A camera on a robot's wrist looks out through the middle of its own lamps, and needs a mount for its protective window, 19 mm across and 1 mm thick. The mount sits in a 22.2 mm hole of a 2 mm thick diffuser, flush with its front. The lamp board's face lies 6.5 mm behind that front and has a 17.5 mm hole, through which the 16 mm lens barrel reaches to 4.1 mm behind the front. Light from the lamps must not enter the lens from the side, and the glass should not touch a table on which the wrist is set down. One goes into each arm, 1,000 a year.

A short opaque tube does all three jobs: it holds the glass, fills the diffuser's hole and screens the lens. At 1,000 a year I turn it from 6061 bar and part it off; a mould would not be worth its tool.

It is 22 mm outside, which leaves 0.1 mm all round for glue in the diffuser, and 6.5 mm long, so that it reaches back to the lamp board and closes the path from the lamps to the lens.

The glass goes in from behind and is glued against a lip 1 mm thick. The lip keeps it 1 mm behind the front, out of reach of a flat table, and a knock from outside pushes it on to glue and not on to metal, which I accept for such a light part. The lip's opening is 17.5 mm, the same as the board's hole. Behind it the bore is 19.2 mm, which clears the barrel by 1.6 mm and leaves a 1.4 mm wall.

The part in build123d (millimetres):

```python
"""Lens ring."""

from build123d import *

EDGE = 0.3
BOARD = 1.6
POD_BEZEL = -157.6
POD_FRONT = -165.7
LENS_RING = 11
LENS_BORE = 8.75
GLASS = (9.5, 1)


def outline(points, plane=Plane.XY):
    """A face through corners (u, v); a corner (u, v, um, vm) is reached by an arc through (um, vm)."""
    with BuildSketch(plane) as sketch:
        with BuildLine():
            for start, end in zip(points, [*points[1:], points[0]]):
                if len(end) == 4:
                    ThreePointArc(start[:2], end[2:], end[:2])
                else:
                    Line(start[:2], end)
        make_face()
    return sketch.sketch


def turned(points):
    """A solid of revolution about Z through corners (radius, z)."""
    with BuildPart() as part:
        revolve(outline(points, Plane.XZ), Axis.Z)
    return part.part


def lens_ring_profile():
    length = POD_BEZEL - BOARD - POD_FRONT
    return [(LENS_RING - EDGE, 0), (LENS_RING, EDGE), (LENS_RING, length)], [(GLASS[0] + 0.1, length), (GLASS[0] + 0.1, 1), (LENS_BORE, 1), (LENS_BORE, 0)]


outside, bore = lens_ring_profile()

result = turned([*outside, *bore])
```
